Housing for a toy's battery unit; a tray for six AA cells enters from below. The cells, 14.3 × 50.3, swing in and out through the side openings. Origin under the middle, Z up, mm.

- Tray: 29.4 wide, 60.1 long; floor tongues, 4 wide, reach Y ±30.9. Its board, top at Z 50.1, must not lift off 2.1 pegs at X −6, Y −12 and 16. Bosses with 1.7 pilot holes face outward at Y ±28.6, Z 52, for 2.2 × 6.5 screws with heads 4.2 wide, 1.8 high.
- Side covers fill openings 48 wide, 47.6 high, centred at Y 3 on +X and Y −3 on −X, with a foot 60.3 wide, 9 high.
- Switch slider at X 4, Y 8: pad 7.8 × 11, travel ±3 along Y, apron below to Z 54.7.
- The plug grips 4.8 studs at X −4, Y −20 and −12, and clears a 12.8 × 5 oval at X 4, Y −16, all 1.7 high. Four blades rise through the oval at X 3.9, backed by a header 7 wide that ends at X 5.4. The plug's contacts press on them from the −X side and reach about X 3.
- Pins, 4.7 with friction ribs to 4.98, collars of 5.9 and snap lips of 5.6, hold the housing at X ±8: crosswise at Y −40, Z 20; lengthwise at Y 40, Z 12. Beams at X ±12.1 and Y 44.1; crossbars at Y ±40 reach up to Z 7.7. It should mount either way round.

Carries 140 g of cells; falls 0.75 m. 30,000 yearly.

Nearly every face of this housing meets something, so I make it one moulding and keep all fits in one tool. ABS is tough in a fall and lets studs and pins grip.

A core from below forms the inside, and four slides form the side openings, lugs and screw holes. The body is 32 × 64 × 56 mm with a 1.2 mm top. Draft thins the side walls to about 0.9 mm at their lower edge.

Four equal lugs, 7.9 mm wide, each have three crosswise and two lengthwise holes on the 8 mm pitch. The housing therefore mounts either way round, with 0.15 mm to the beams beside its lugs, 0.2 mm to the one behind and 0.35 mm to the crossbars below.

One screw at each end goes into the tray's boss. Sleeves under the top stop 0.1 mm above the board and keep it on its pegs.

The slot is 17 mm long, so the 11 mm pad stops after 3 mm each way. The studs measure 4.84 mm and grip by 0.04. Funnels under the top guide blades and pad into their openings.

The part in CadQuery (millimetres):

```python
"""Box shell."""

from math import hypot, radians, tan
import cadquery as cq

PITCH = 8
BEAM_T = 7.8
HOLE = 4.9  # pin hole of the system
CBORE, CBORE_DEPTH = 6.2, 0.8
TUBE = 6.7  # outside of the sleeve round each hole
POCKET_W, POCKET_DEPTH = 5, 2.8
LEAD_IN = 0.3
DRAFT, POCKET_DRAFT = 0.55, 2
STUD, STUD_BORE, STUD_H = 4.8, 3, 1.7  # stud of the system
GRIP = 0.04  # interference of studs: 10 to 25 N each
GAP = 0.1  # between moulded faces that lie together
HALF = BEAM_T / 2
SEAT = HALF - CBORE_DEPTH  # floor of a counterbore
SIDES = (1, -1)
BOX_W, BOX_L, BOX_H, BOX_R, BOX_EDGE = 32, 64, 56, 7, 0.8
BOX_WALL, ROOM_W, ROOM_L = 1.2, 30.3, 60.3  # the room at its mouth
LUG_W, LUG_Z, LUG_Y = 7.9, 28, 5 * PITCH
LUG_TIP = LUG_Y + HALF
LUG_HOLES = (LUG_Z - PITCH, LUG_Z, LUG_Z + PITCH)  # heights of the cross holes
TRUSS_FROM, TRUSS_TO, TRUSS_H, TRUSS_RIB, TRUSS_DEPTH = 32.9, 36.1, 23, 0.9, 5.5  # the truss stands on a pad where two slides meet
LIP_ROOM, LUG_POCKET_H = 5.8, 24.4
OPENING_Y, OPENING_L, OPENING_TOP, OPENING_R, FOOT_H = 3, 48, 47.6, 3, 9
SCREW_Z = 52
SCREW_SEAT = 30
SCREW_CLEAR = 2.5
SCREW_SINK = 4.8
PAD_W = 7.4
PAD_Y = 28.7
FLOOR_W = 16
TONGUE_W, NOTCH_Y, NOTCH_H = 4, 31, 1.5  # a tongue at each end centres the tray's floor in the shell, so that both covers catch
BOARD_T = 1
BOARD_Z = 49.1
PEG_SLEEVE = (4.8, 2.6)
PEGS = ((-6, -12), (-6, 16))
SWITCH_X = 4
SWITCH_Y = 8
THROW = 3
SLIDER_PAD = 11
SLIDER_RECESS = (26, 0.3)
LAMP_Y, LAMP_HOLE = -7.4, 1.2  # sight hole for a lamp, which this board does not carry
ARROW_X, ARROW_Y, ARROW = -4, 8, (3, 4, 0.2)
SOCKET_Y = -2 * PITCH
OVAL, WINDOW_L, WINDOW_X, FUNNEL = (12.8, 5), 7.2, (2.5, 5.5), 0.7


def cone(diameter, height, start, way, draft=DRAFT):
    """A drafted round, of that diameter at its start; it widens along its way, or narrows if the draft is negative."""
    end = diameter / 2 + height * tan(radians(draft))
    return cq.Solid.makeCone(diameter / 2, end, height, cq.Vector(*start), cq.Vector(*way))


def trapezoid(width, height):
    """Corners of a trapezoid with flanks at 45 degrees, standing on y = 0."""
    half = width / 2
    return [(-half, 0), (half, 0), (half - height, height), (height - half, height)]


def box_room():
    """The inside of the box shell, open below and drafted all round."""
    return (
        cq.Workplane("XY")
        .rect(ROOM_W, ROOM_L)
        .extrude(BOX_H - BOX_WALL, taper=DRAFT)
        .edges(">Z")
        .edges(">X or <X")
        .fillet(BOX_R - BOX_WALL)
    )


def lug_pockets():
    """What a side core takes out of the lug at +X, +Y: cross holes, pockets, truss and room for pin lips."""
    face_x = PITCH + LUG_W / 2
    face = cq.Workplane("YZ", origin=(face_x, 0, 0))

    pockets = (
        face.moveTo(LUG_Y, LUG_Z)
        .rect(POCKET_W + TRUSS_RIB, LUG_POCKET_H)
        .extrude(-POCKET_DEPTH, taper=POCKET_DRAFT)
    )
    for z in LUG_HOLES:
        pockets = pockets.cut(cone(TUBE, POCKET_DEPTH, (face_x, LUG_Y, z), (-1, 0, 0), POCKET_DRAFT))

    # triangles between the ribs of the truss, standing on either side by turns
    top, waist = LUG_Z + TRUSS_H / 2, TRUSS_H / 4
    run = TRUSS_TO - TRUSS_FROM + TRUSS_RIB
    half_base = waist - TRUSS_RIB / 2 * (waist + hypot(run, waist)) / run
    reach = half_base * run / waist
    for k in range(5):
        base, tip = ((TRUSS_TO, TRUSS_TO - reach), (TRUSS_FROM, TRUSS_FROM + reach))[k % 2]
        z = top - k * waist
        corners = [(base, min(z + half_base, top)), (tip, z), (base, max(z - half_base, top - TRUSS_H))]
        pockets = pockets.union(face.polyline(corners).close().extrude(-TRUSS_DEPTH, taper=POCKET_DRAFT))

    for z in LUG_HOLES:
        pockets = pockets.union(
            cone(TUBE + 2 * GAP, CBORE_DEPTH + GAP / 2, (face_x, LUG_Y, z), (-1, 0, 0), -POCKET_DRAFT)
        )
        pockets = pockets.union(cone(HOLE, BEAM_T + LEAD_IN, (PITCH - SEAT - LEAD_IN, LUG_Y, z), (1, 0, 0)))

    # round the upper lengthwise hole: a relief on its boss, and room behind it for a pin's lips
    lip_depth = LUG_Y - SEAT - TRUSS_FROM
    boss = cq.Solid.makeCylinder(
        TUBE / 2 + GAP, PITCH, cq.Vector(PITCH, LUG_Y - PITCH / 2, 2 * PITCH), cq.Vector(0, 1, 0)
    )
    lip_room = cq.Solid.makeCylinder(
        LIP_ROOM / 2, lip_depth, cq.Vector(PITCH, TRUSS_FROM, 2 * PITCH), cq.Vector(0, 1, 0)
    )
    head = (
        face.moveTo(LUG_Y + TRUSS_RIB / 2, 2 * PITCH - PITCH / 4)
        .rect(POCKET_W, PITCH / 2)
        .extrude(-POCKET_DEPTH, taper=POCKET_DRAFT)
        .cut(boss)
        .union(lip_room)
        .union(
            cq.Workplane("XY")
            .box(LUG_W / 2, lip_depth, PITCH, centered=False)
            .translate((PITCH, TRUSS_FROM, TRUSS_H / 2 + TRUSS_RIB))
        )
    )
    for part in (head, head.mirror("XY")):
        pockets = pockets.union(part.translate((0, 0, LUG_Z)))
    return pockets


def lug():
    """The holed lug at +X, +Y."""
    counterbore = (  # on the inner face, open toward the tip
        cq.Workplane("XZ", origin=(0, LUG_TIP, 0))
        .moveTo(PITCH - SEAT - CBORE_DEPTH, LUG_Z)
        .rect(2 * CBORE_DEPTH, CBORE)
        .extrude(HALF + CBORE / 2, taper=DRAFT)
        .edges("<Y")
        .edges(">Z or <Z")
        .fillet(CBORE / 2 - 2 * GAP)
    )
    part = (
        cq.Workplane("ZX", origin=(0, BOX_L / 2, 0))
        .moveTo(LUG_Z, PITCH)
        .slot2D(4 * PITCH + LUG_W, LUG_W)
        .extrude(LUG_TIP - BOX_L / 2, taper=DRAFT)
        .cut(lug_pockets())
    )
    for z in LUG_HOLES:
        part = part.cut(counterbore.translate((0, 0, z - LUG_Z)))
    for z in (LUG_Z - 2 * PITCH, LUG_Z + 2 * PITCH):  # lengthwise pin holes
        part = part.cut(cone(HOLE, BEAM_T, (PITCH, LUG_Y - SEAT - GAP, z), (0, 1, 0)))
        part = part.cut(
            cq.Workplane("XZ", origin=(PITCH, LUG_TIP, z)).circle(CBORE / 2).extrude(CBORE_DEPTH)
        )
    return part


def cover_opening():
    """The opening on the +X side: a tall window over a foot of the room's whole length."""
    side = cq.Workplane("YZ", origin=(FLOOR_W / 2, 0, 0))
    foot = side.moveTo(0, (FOOT_H - 1) / 2).rect(ROOM_L, FOOT_H + 1).extrude(BOX_W / 2)
    inside = cq.selectors.BoxSelector(
        (0, 1 - ROOM_L / 2, FOOT_H - GAP), (BOX_W, ROOM_L / 2 - 1, FOOT_H + GAP)
    )
    return (
        side.moveTo(OPENING_Y, (OPENING_TOP - 1) / 2)
        .rect(OPENING_L, OPENING_TOP + 1)
        .extrude(BOX_W / 2)
        .edges("|X and >Z")
        .fillet(OPENING_R)
        .union(foot)
        .edges("|X")
        .edges(inside)
        .fillet(OPENING_R / 2)
    )


def socket_top():
    """Two hollow studs and the oval contact block, standing on z = 0."""
    studs = (
        cq.Workplane("XY")
        .pushPoints([(-PITCH / 2, -PITCH / 2), (-PITCH / 2, PITCH / 2)])
        .circle((STUD + GRIP) / 2)
        .circle(STUD_BORE / 2)
        .extrude(STUD_H)
    )
    block = cq.Workplane("XY").moveTo(PITCH / 2, 0).slot2D(*OVAL, 90).extrude(STUD_H)
    return studs.union(block)


def contact_window(low, high):
    """The drafted window in the oval block."""
    return (
        cq.Workplane("XY", origin=(sum(WINDOW_X) / 2, 0, high))
        .rect(WINDOW_X[1] - WINDOW_X[0], WINDOW_L)
        .extrude(low - high, taper=DRAFT)
    )


def funnels():
    """Lead-ins under the box top, for the socket's header and for the slider's pad."""
    ceiling = BOX_H - BOX_WALL
    header = (
        cq.Workplane("XY", origin=(sum(WINDOW_X) / 2, SOCKET_Y, ceiling))
        .rect(WINDOW_X[1] - WINDOW_X[0] + 2 * FUNNEL, WINDOW_L + 2 * FUNNEL)
        .extrude(FUNNEL + GAP, taper=45)
    )
    slider = (
        cq.Workplane("XZ", origin=(SWITCH_X, SWITCH_Y, ceiling))
        .polyline(trapezoid(PITCH + 2 * LEAD_IN, LEAD_IN))
        .close()
        .extrude(SLIDER_PAD / 2 + THROW, both=True)
    )
    return header.union(slider)


ceiling = BOX_H - BOX_WALL
shell = (
    cq.Workplane("XY")
    .box(BOX_W, BOX_L, BOX_H, centered=(True, True, False))
    .edges("|Y")
    .fillet(BOX_R)
    .faces("|Y")
    .edges()
    .fillet(BOX_EDGE)
    .cut(box_room())
)

opening = cover_opening()
for side in SIDES:
    pad = (  # pad behind the screw
        cq.Workplane("XY", origin=(0, side * (PAD_Y + BOX_WALL), ceiling))
        .rect(PAD_W, 2 * BOX_WALL)
        .extrude(SCREW_Z - PAD_W / 2 + GAP - ceiling, taper=DRAFT)
    )
    end = cq.Plane(origin=(0, side * BOX_L / 2, 0), xDir=(-side, 0, 0), normal=(0, side, 0))
    shell = (
        shell.union(pad)
        .copyWorkplane(cq.Workplane(end))
        .pushPoints([(0, SCREW_Z)])
        .cboreHole(SCREW_CLEAR, SCREW_SINK, BOX_L / 2 - SCREW_SEAT, PITCH)
        .cut(opening.rotate((0, 0, 0), (0, 0, 1), 0 if side > 0 else 180))
    )

# notches for the tray's tongues
shell = shell.cut(cq.Workplane("XY").rect(TONGUE_W + GAP, 2 * NOTCH_Y).extrude(NOTCH_H, taper=DRAFT))
# their lead-in
shell = shell.cut(
    cq.Workplane("XZ")
    .polyline(trapezoid(TONGUE_W + GAP + 2 * LEAD_IN, NOTCH_H))
    .close()
    .extrude(NOTCH_Y, both=True)
)

# two sleeves hold the board down on its pegs
for x, y in PEGS:
    shell = shell.union(
        cone(PEG_SLEEVE[0], ceiling - BOARD_Z - BOARD_T - GAP, (x, y, ceiling), (0, 0, -1), -DRAFT)
    )
shell = shell.cut(
    cq.Workplane("XY", origin=(0, 0, BOARD_Z))
    .pushPoints(PEGS)
    .circle(PEG_SLEEVE[1] / 2)
    .extrude(BOARD_T + POCKET_DEPTH)
)

right = lug()
left = right.mirror("YZ")
for turn in (0, 180):
    for part in (right, left):
        shell = shell.union(part.rotate((0, 0, 0), (0, 0, 1), turn))

shell = shell.union(socket_top().translate((0, SOCKET_Y, BOX_H)))
shell = shell.cut(contact_window(-BOX_WALL, STUD_H).translate((0, SOCKET_Y, BOX_H)))

shell = shell.cut(
    cq.Workplane("XY", origin=(SWITCH_X, 0, ceiling))
    .moveTo(0, SWITCH_Y)
    .rect(PITCH, SLIDER_PAD + 2 * THROW)
    .moveTo(0, LAMP_Y)
    .circle(LAMP_HOLE / 2)
    .extrude(BOX_WALL)
)
shell = shell.cut(
    cq.Workplane("XY", origin=(SWITCH_X, SWITCH_Y, BOX_H)).box(PITCH, SLIDER_RECESS[0], 2 * SLIDER_RECESS[1])
)
shell = shell.cut(funnels())

for side in SIDES:  # marks of the two running positions
    corners = [
        (ARROW_X + u * ARROW[0] / 2, SWITCH_Y + side * (ARROW_Y + v * ARROW[1] / 2))
        for u, v in ((-side, -1), (side, -1), (0, 1))
    ]
    shell = shell.cut(
        cq.Workplane("XY", origin=(0, 0, BOX_H)).polyline(corners).close().extrude(-ARROW[2])
    )

result = shell
```
